- Carries a servo's steering arm; turns 95° each way. Datum: its lower end.
- Worst load: 0.39 N m, with 31 N sideways at 16.6 mm.
- Below: a fixed 4.39 mm spigot reaches up to 2.6 mm. Through it comes a sensor's split post, 2.0 mm with flats 1.5 mm apart, ending at 4.8 mm; it must follow without play.
- Steel gear: from 1.0 to 4.1 mm, 7.0 mm bore, three keyways of 0.75 mm radius centred on the bore's edge at −105°, 0° and 105°.
- Bush: 5.0 mm bore, from 7.4 to 9.8 mm. It also stops the shaft from lifting.
- On the 0° side at neutral, another gear comes within 2.7 mm of the axis, from 4.5 to 6.5 mm.
- Arm: standard 4.8 mm, 20-tooth spline, from 11.2 to 15.0 mm, held by a 2 mm tapping screw reaching down to 8.6 mm.
- 100,000 a year.

Spline, keys, bore and slot all lie along one axis, so a single moulding can form them. The question is strength. At the spline's root, 4.3 mm across and hollow for the screw, 31 N on 5.4 mm and 0.39 N m give about 50 MPa together. PBT-GF30 bears about 130.

A 9 mm flange carries the gear, which presses on with 0.03 mm of tightness while three ribs take the torque. The journal is 4.93 mm and has no draft, for an even bearing.

The shaft needs a shoulder under the bush, but a full ring would hit the neighbouring gear. I keep only an 80° sector of 3.3 mm radius on the far side, which stays clear through the whole travel.

The sensor's slot is 1.44 mm wide, so the split post springs in it without play. The gate lies in a 0.4 mm well in the lower end.

CAD program (CadQuery, mm):

```python
"""Output shaft. z = 0 is the hub's mouth."""

import math
import cadquery as cq

DRAFT = 0.5
END_PLAY, PASSING = 0.2, 0.4  # of each gear along its axis; between gears that pass one another
GEAR_3_Z = 23.4
WHEEL_3_Z = 26.9
CEILING_HIGH = 29.8
GATE_R = 3.5
WELL_D, WELL_FLOOR_D, WELL_DEEP = 1.4, 1.2, 0.4
SPLINE_TEETH, SPLINE_D, SPLINE_ROOT, SPLINE_Z, SHAFT_TOP = 20, 4.8, 4.3, 33.6, 37.4  # the 4.8 mm, 20-tooth servo spline
HUB_Z, HUB_BORE, FLANGE_D, WHEEL_4_Z, WHEEL_4_TOP = 22.4, 4.5, 9.0, GEAR_3_Z, WHEEL_3_Z - PASSING
WHEEL_4_BORE, WHEEL_4_TIGHT, KEY_R, KEY_ANGLES = 7.0, 0.03, 0.75, (-105, 0, 105)  # unevenly spaced keys: the wheel goes on one way only
BUSH_BORE = 5.0
BUSH_L = 2.4
RUN_PLAY = 0.07
SHAFT_D = BUSH_BORE - RUN_PLAY
SPIGOT_TOP = 25.0
SHOULDER_R, SHOULDER_HALF = 3.3, 40  # only a sector, which stays clear of the third gear
HORN_SEAT = 39.0
HORN_SCREW_D, HORN_SCREW_L, HORN_PILOT = 2.0, 8, 1.6
SEAT_PLAY = 0.1
POT_SHAFT_D = 2.0
POT_FLATS = 1.5
POT_SHAFT_TOP = 27.2
POT_GRIP = 0.03


def level(z):
    return cq.Workplane("XY", origin=(0, 0, z))


def polar(radius, angle):
    return radius * math.cos(math.radians(angle)), radius * math.sin(math.radians(angle))


def spline_outline(plane):
    step = 360 / SPLINE_TEETH
    corners = ((SPLINE_ROOT, -0.4), (SPLINE_D - 0.04, -0.12), (SPLINE_D - 0.04, 0.12), (SPLINE_ROOT, 0.4))
    return plane.polyline([polar(d / 2, (k + f) * step) for k in range(SPLINE_TEETH) for d, f in corners]).close()


def flatted_outline(diameter, flats):
    """A circle with two flats that face along X."""
    return cq.Sketch().circle(diameter / 2).rect(flats, 2 * diameter, mode="i")


def sector_outline(plane, radius, half):
    """A sector that points along -X, "half" degrees to each side."""
    return (
        plane.moveTo(*polar(radius, 180 - half))
        .lineTo(0, 0)
        .lineTo(*polar(radius, 180 + half))
        .threePointArc((-radius, 0), polar(radius, 180 - half))
        .close()
    )


def rim(part, z, radius):
    """The round edges of one radius at one height."""
    return part.edges("%CIRCLE").filter(
        lambda edge: abs(edge.Center().z - z) < 1e-3 and abs(edge.radius() - radius) < 0.012
    )


def gate_well(radius):
    """The well round a point gate, in a piece's underside at z = 0."""
    return cq.Workplane(obj=cq.Solid.makeCone(WELL_D / 2, WELL_FLOOR_D / 2, WELL_DEEP, pnt=cq.Vector(radius, 0, 0)))


flange, face, lead = WHEEL_4_Z - HUB_Z, WHEEL_4_TOP - HUB_Z, 0.3
seat_r = (WHEEL_4_BORE + WHEEL_4_TIGHT) / 2
tip = SHAFT_TOP - HUB_Z

# Flange, seat for the wheel, and journal
shaft = (
    cq.Workplane("XZ")
    .polyline([
        (0, 0),
        (FLANGE_D / 2, 0),
        (FLANGE_D / 2, flange),
        (seat_r, flange),
        (seat_r, face - 0.2),
        (seat_r - 0.2, face),
        (SHAFT_D / 2 + 0.03, face),
        (SHAFT_D / 2, CEILING_HIGH - HUB_Z),  # the journal has no draft
        (SHAFT_D / 2, CEILING_HIGH + BUSH_L - HUB_Z),
        (SPLINE_D / 2, SPLINE_Z - HUB_Z),
        (0, SPLINE_Z - HUB_Z),
    ])
    .close()
    .revolve(360, (0, 0), (0, 1))
)
shaft = rim(shaft, face, SHAFT_D / 2 + 0.03).fillet(0.25)

# Keys for the wheel
keys = (
    cq.Workplane("XY")
    .pushPoints([polar(WHEEL_4_BORE / 2, angle) for angle in KEY_ANGLES])
    .circle(KEY_R + WHEEL_4_TIGHT / 2)
    .extrude(face - 2 * lead)
    .faces(">Z")
    .edges()
    .chamfer(lead)
)
shaft = shaft.union(keys)

# The shoulder that bears on the bush, and the spline
shoulder = sector_outline(level(face), SHOULDER_R, SHOULDER_HALF).extrude(CEILING_HIGH - END_PLAY - WHEEL_4_TOP)
spline = spline_outline(level(SPLINE_Z - HUB_Z)).extrude(SHAFT_TOP - SPLINE_Z, taper=DRAFT)
lead_in = (  # lead-in on the spline
    cq.Workplane("XZ")
    .polyline([(SPLINE_ROOT / 2 - 0.1, tip), (SPLINE_D / 2 + 0.1, tip - 0.45), (SPLINE_D / 2 + 0.1, tip)])
    .close()
    .revolve(360, (0, 0), (0, 1))
)
shaft = shaft.union(shoulder).union(spline).cut(lead_in)

# Bore for the deck's spigot, slot for the potentiometer's post, pilot hole for the horn screw
shaft = shaft.cut(level(0).circle(HUB_BORE / 2).extrude(SPIGOT_TOP - HUB_Z))
shaft = rim(shaft, 0, HUB_BORE / 2).chamfer(0.2)
slot = (
    level(SPIGOT_TOP - HUB_Z)
    .placeSketch(flatted_outline(POT_SHAFT_D + 2 * SEAT_PLAY, POT_FLATS - 2 * POT_GRIP))
    .extrude(POT_SHAFT_TOP + 0.4 - SPIGOT_TOP)
)
shaft = (
    shaft.cut(slot)
    .faces(">Z")
    .workplane(origin=(0, 0, 0))
    .pushPoints([(0, 0)])
    .cskHole(HORN_PILOT, HORN_SCREW_D + 0.2, 82, SHAFT_TOP - (HORN_SEAT - HORN_SCREW_L) + 2.0)
    .cut(gate_well(GATE_R))
)

result = shaft
```
